Under the printer's heated bed is a 230 V heating pad, 400 x 400 mm, with soft insulation stuck below it. An operator who reaches into the chamber must not be able to touch the pad from below, and if a wire comes loose, whatever covers it must be earthed.

Datum is the centre of the bed's underside. The bed is 430 x 430 mm, aluminium and earthed. Pad and insulation together reach 7.5 mm down. The pad's leads come out at its rear edge, 45 mm left of the centre. M4 threads in the bed, with metal spacers 8 mm long, are at 207.5 mm to each side and 130 mm to front and rear. Three levelling springs, 16 mm in diameter, run from the bed down to a carrier plate 24 mm below it; they stand at 180 mm left and right, 185 mm forward, and on the centre line 185 mm back. Finger notches in the bed's front edge reach in to 201 mm from the centre and must stay open.

The bed gets up to 150 °C and moves up and down with its load, so keep weight low. 60 a year.

A sheet on the four spacers covers the pad's underside, and its upturned lips cover the pad's front and rear edges. It lies 8 mm below the bed, just clear of the insulation, and still leaves 15 mm to the carrier plate.

The sheet is 5052 aluminium, 1 mm thick, laser-cut and bent twice, with 1 mm inside radius. Its blank is 416 mm long, so it weighs 430 x 416 x 1 mm x 2.7 g/cm³ = 0.48 kg. It is left bare, so that screws and spacers connect it to the earthed bed; a coating would insulate it.

Across the bed it is 430 mm wide, because the screws stand outside the 400 mm pad. From front to rear it measures only 402 mm: its front face is then 201 mm from the centre, level with the inner ends of the finger notches.

A flat sheet of that size would leave a hazard: it would reach only 1 mm past the pad, which ends at 200 mm, so the pad's front and rear edges would lie open, and a finger in a notch could touch the pad. The sheet therefore has a lip bent up along both edges, rising 7.5 mm above the sheet, with its outer face 201 mm from the centre. Its inner face is at 200 mm, hard against a 400 mm pad, so the pad's designer is asked to make pad and insulation 396 mm from front to rear instead, which leaves 2 mm at each lip. The lips stop 0.5 mm short of the bed, leave the notches open and add 20 g; the rear one has a notch 10 mm wide and 6 mm deep for the pad's leads. These are single wires there, so a silicone sleeve, 10 mm outside and 7 mm inside, is slid over them before the sheet goes on. Pressed to 6.5 mm between sheet and bed, it fills the notch, so that its edge can't cut them and no fingertip gets past.

Three 20 mm holes let the springs through with 2 mm all round, so that levelling the bed doesn't rub them on the sheet. The screw holes are 4.5 mm, and the lips' upper corners have a 6 mm radius.

The model, in OpenSCAD:

```openscad
// Bed cover. The bed's centre is at x = 0, y = 355, with the front toward -y;
// z = 0 is the sheet's top, 8 mm below the bed's underside.

$fn = 96;

T_LINER = 1;
LIP_Y = 201;  // outer faces of the lips, from the bed's centre
LIP_H = 7.5;  // over the sheet's top
LEADS_X = -45;
LEADS_NOTCH = [10, 6];  // width, depth
BED_Y = 355;

BED = 430;
BED_COVER_HOLES = [for (x = [-207.5, 207.5], y = [-130, 130]) [x, BED_Y + y]];
LEVEL_POINTS = [[-180, BED_Y - 185], [180, BED_Y - 185], [0, BED_Y + 185]];
LEVEL_COIL_OUTER = 16;
CLEAR_M4 = 4.5;

eps = 0.01;

// Rectangle with round corners.
module pad(size, r) {
    offset(r = r)
        square([size[0] - 2 * r, size[1] - 2 * r], center = true);
}

// Holes through the sheet.
module drill(d, places) {
    for (p = places)
        translate([p[0], p[1], -T_LINER - eps])
            cylinder(d = d, h = T_LINER + 2 * eps);
}

// Section of the bent sheet, from front to rear; its sides run on past the lips' tops.
module trough() {
    translate([0, 2 * LIP_H])
        difference() {
            pad([2 * LIP_Y, 4 * LIP_H + 2 * T_LINER], 2 * T_LINER);
            pad([2 * (LIP_Y - T_LINER), 4 * LIP_H], T_LINER);
        }
}

// keeps fingers from the heating pad's underside and edges, and is earthed through its screws
module cover() {
    difference() {
        intersection() {
            translate([0, BED_Y, 0])
                rotate([90, 0, 90])
                    linear_extrude(height = BED + 2, center = true)
                        trough();
            // ends the lips at their height, with round corners
            translate([0, BED_Y, -LIP_H])
                rotate([90, 0, 0])
                    linear_extrude(height = 2 * LIP_Y + 2, center = true)
                        pad([BED, 4 * LIP_H], 6);
        }
        // way for the pad's leads, in their sleeve
        translate([LEADS_X - LEADS_NOTCH[0] / 2, BED_Y + LIP_Y - T_LINER - eps, LIP_H - LEADS_NOTCH[1]])
            cube([LEADS_NOTCH[0], T_LINER + 2 * eps, LEADS_NOTCH[1] + 1]);
        drill(LEVEL_COIL_OUTER + 4, LEVEL_POINTS);
        drill(CLEAR_M4, BED_COVER_HOLES);
    }
}

cover();
```
